- Closes a junction box at the foot of a painting robot. The box's open side stands upright, in paint mist, and is wiped with water.
- Datum: the middle of the box's rim, which is 116 wide and 124 high with corners of radius 6.
- The mouth is 110 × 113, centred 2.5 mm above the datum. A column reaches 11.5 mm in from each outer corner, its own corner rounded to 3.
- The columns have pilot holes for 2.9 mm tapping screws at ±52 and ±56 mm.
- Two cable glands stand in the box's lower side, at ±16 mm and 10 mm behind the rim. Their hexagons, 15 mm across flats and 3.5 thick, lie against the box and may stop at any angle.
- A soft foam gasket 3 mm thick covers the rim, with 6.4 mm holes round the screws. It seals when squeezed to 2 mm and must not be crushed further.
- The lid comes off for a fuse, so it should find its own place.
- 20 a year.

Twenty lids a year don't pay for a mould, and the underside has ribs and stops, so it is printed in nylon powder.

The gasket sets the main feature. Round each screw a stop 6 mm across and 2 mm high passes through the foam and lands on the column. However hard the screw is driven, the gap stays 2 mm.

Two ribs 4 mm deep run round the gasket. The outer one, 2.5 thick, passes the box's edge by 2 mm and sheds running water. The inner one, 2 thick, enters the mouth and centres the lid. Both have 0.4 mm of play for printed faces. The inner rib's corners have a radius of 26, which clears the upper columns by about 0.5 mm and the lower ones by more.

The outer rib makes room for the two glands. At its full depth its lower side would end 8 mm from their axes: a flat of the hexagon clears that by 0.5 mm, but a corner reaches 8.7 mm and would hold the lid 0.7 mm off its stops. So that side is only 2.8 mm deep over a width of 20 mm at each gland. There it ends 9.2 mm from the axis, clears a corner by 0.5 mm and still passes the box's edge by 0.8 mm.

The plate is 3 mm thick, with 3.4 mm screw holes and a 1 mm chamfer round the front. Overall it measures 121.8 × 129.8 × 7.

The model, in CadQuery:

```python
"""Box lid. The gasket lies between an outer rim and an inner lip, which finds the box's mouth.
The origin is on the plate's underside, 2 mm in front of the datum on the box's rim; y points up, and z away from the box."""

import cadquery as cq

CLEAR = {3: 3.4, 4: 4.5, 5: 5.5, 6: 6.6, 8: 9}  # clearance holes, ISO 273 medium
BOX_W = 116
BOX_H = 124
BOX_WALL = 3
BOX_FLOOR = 8
LID_SCREWS = [(a * (BOX_W / 2 - 6), b * (BOX_H / 2 - 6)) for a in (-1, 1) for b in (-1, 1)]
LID_GAP = 2
LID_STOP = 6
LID_LIP = 4
LID_RIM = 2.5
LID_PLAY = 0.4
GLAND_X = (-16, 16)
GLAND_ROOM = 20
GLAND_RIM = 2.8  # depth of the outer rim at the glands


def rounded_rect(width, height, radius):
    return cq.Sketch().rect(width, height).vertices().fillet(radius)


BOX_MOUTH = (BOX_W - 2 * BOX_WALL, BOX_H - BOX_WALL - BOX_FLOOR)

over = LID_PLAY + LID_RIM
lid = (
    cq.Workplane("XY", origin=(0, 0, -LID_LIP))
    .placeSketch(rounded_rect(BOX_W + 2 * over, BOX_H + 2 * over, 6 + over))
    .extrude(LID_LIP + BOX_WALL)
    .faces(">Z")
    .edges()
    .chamfer(1)
)
recess = (
    cq.Workplane("XY")
    .placeSketch(rounded_rect(BOX_W + 2 * LID_PLAY, BOX_H + 2 * LID_PLAY, 6 + LID_PLAY))
    .extrude(-LID_LIP)
)

mouth = cq.Workplane("XY", origin=(0, (BOX_FLOOR - BOX_WALL) / 2, 0))
lip_outside = mouth.placeSketch(
    rounded_rect(*[size - 2 * LID_PLAY for size in BOX_MOUTH], 26)
).extrude(-LID_LIP)
lip_inside = mouth.placeSketch(
    rounded_rect(*[size - 2 * LID_PLAY - 4 for size in BOX_MOUTH], 24)
).extrude(-LID_LIP)
lip = lip_outside.cut(lip_inside)

# room for the glands' hexagons at any angle
gland_room = (
    cq.Workplane("XY", origin=(0, -BOX_H / 2 - over, -GLAND_RIM - LID_LIP))
    .pushPoints([(x, 0) for x in GLAND_X])
    .box(GLAND_ROOM, 2 * over, LID_LIP, centered=(True, True, False))
)

stops = cq.Workplane("XY").pushPoints(LID_SCREWS).circle(LID_STOP / 2).extrude(-LID_GAP)
screw_holes = (
    cq.Workplane("XY", origin=(0, 0, -LID_GAP))
    .pushPoints(LID_SCREWS)
    .circle(CLEAR[3] / 2)
    .extrude(LID_GAP + BOX_WALL)
)

result = lid.cut(recess).union(lip).cut(gland_room).union(stops).cut(screw_holes)
```
